The switch and lamp unit of a ceiling fan hangs on the motor's standing shaft by this part, inside a sheet cup. The shaft has an M12 thread with a flat 5.3 mm from its axis, at 180 degrees; a lock washer of 21.1 mm diameter and a nut clamp the part up against the cup's top from below. The cup has 3.4 mm holes at a radius of 33 mm, at 90, 210 and 330 degrees, and its inner face is flat out to 36.8 mm. M3 screws come through those holes from above, and the one at 330 degrees also carries a 38 g capacitor under the part. The space between them is wanted for wires and an earth screw at x 24, y 14 mm. The unit weighs about 8 N, and a hand may pull 25 N down at 86 mm from the axis. It must not turn on the shaft. Dry room, 50,000 a year.

The thin cup cannot take the pull on its own round the shaft, so this part spreads it to three screws. I stamp it flat from 2.5 mm S355 and zinc plate it. That thickness gives five turns of M3 thread, and the cup needs no nuts.

A 30 mm hub takes the lock washer, and three arms 16 mm wide reach out to 36.5 mm, just inside the cup's flat. Between the arms the plate is open for wires and the earth screw. The inner corners are rounded by 4 mm.

The pull makes 25 x 86 = 2,150 Nmm. If one arm took it all, its screw would carry 65 N, and the root, 18 mm further in, would see 65 x 18 / 16.7 = 70 MPa.

The centre hole is 12.2 mm with a flat 5.4 mm from the axis. It slides over the shaft's flat with 0.1 mm to spare and stops the unit from turning.

CAD program (OpenSCAD, mm):

```openscad
// Top plate.

$fn = 96;

M12_HOLE = 12.2;
SHAFT_THREAD = 12;
KEY_ANGLE = 180;  // the side with the shaft's flat
FLAT_R = 5.3;
TOP_T = 2.5;
TOP_HUB_D = 30;
ARM_W = 16;
ARM_R = 36.5;
ARM_SCREW_R = 33;
ARM_ANGLES = [90, 210, 330];

module arm() {
    hull()
        for (x = [ARM_W / 2, ARM_R - ARM_W / 2])
            translate([x, 0])
                circle(d = ARM_W);
}

module plate() {
    // inner corners between the hub and the arms
    offset(r = -4)
        offset(delta = 4)
            union() {
                circle(d = TOP_HUB_D);
                for (angle = ARM_ANGLES)
                    rotate(angle)
                        arm();
            }
}

module shaft_hole() {
    difference() {
        circle(d = M12_HOLE);
        // the hole's flat
        rotate(KEY_ANGLE)
            translate([FLAT_R + 0.1 + 2 / 2, 0])
                square([2, SHAFT_THREAD], center = true);
    }
}

// the last one also carries the capacitor
module arm_screws() {
    for (angle = ARM_ANGLES)
        rotate(angle)
            translate([ARM_SCREW_R, 0])
                circle(d = 3);  // M3
}

linear_extrude(TOP_T)
    difference() {
        plate();
        shaft_hole();
        arm_screws();
    }
```
